A toy robot rests at the rear on a loose steel ball. The lid above takes the weight; this piece only keeps the ball from dropping out when the robot is lifted. All sizes in mm from the lid's flat underside, on the ball's axis.
- Ball: 12 across, centre 11 below the datum, free to turn every way.
- Lid: ABS, with a round spigot 12.56 across at its root and 4 long. The joint is permanent.
- Two lid bosses, 6.4 across, stand 11.7 from the axis.
- Floor: 17 below the datum; stay at least 2 clear of it.
- Indoor floors, with some dust and hair.
- The ball goes in before this piece does.
- 20,000 a year.

The ball is already on its seat when the cup comes up from below, so the cup can be one closed ring with a mouth smaller than the ball, and nothing has to snap.

I mould it in ABS, like the lid, so that solvent cement joins the two. The bore is 12.6 mm at the wide end, 0.02 mm a side over the spigot, with a small chamfer to start it.

The mouth is 11 mm across against the 12 mm ball. The lip clears the ball by 0.15 mm, so the ball rides on its seat and not on the lip. The cup ends 14.1 mm below the lid, 2.9 mm above the floor.

Outside it is 15 mm across, 1 mm clear of the screw bosses, which leaves a wall of about 1.2 mm. The bore narrows steadily toward the lip, so the core draws out of the wide end.

CAD program (build123d, mm):

```python
"""Ball cup. Keeps the ball on its seat, 0.15 clear at the lip."""

from build123d import *

GROUND = 17  # depth of the floor below the lid's underside, which is z = 0
BALL_D = 12
BALL_PLAY = 0.3
BALL_Z = BALL_D / 2 - GROUND
CUP_D = 15
CUP_LIP = 3.1
CUP_MOUTH = 11

bore, lip, knee = BALL_D / 2 + BALL_PLAY, BALL_Z - CUP_LIP, BALL_Z - 1.2
with BuildPart() as cup:
    with BuildSketch(Plane.XZ):
        Polygon((bore + 0.3, 0), (bore, -0.3), (bore - 0.11, knee), (CUP_MOUTH / 2, lip + 0.35), (CUP_MOUTH / 2, lip), (CUP_D / 2 - 1, lip),
                (CUP_D / 2 - 0.15, knee), (CUP_D / 2, 0), align=None)
    revolve(axis=Axis.Z)

result = cup.part
```
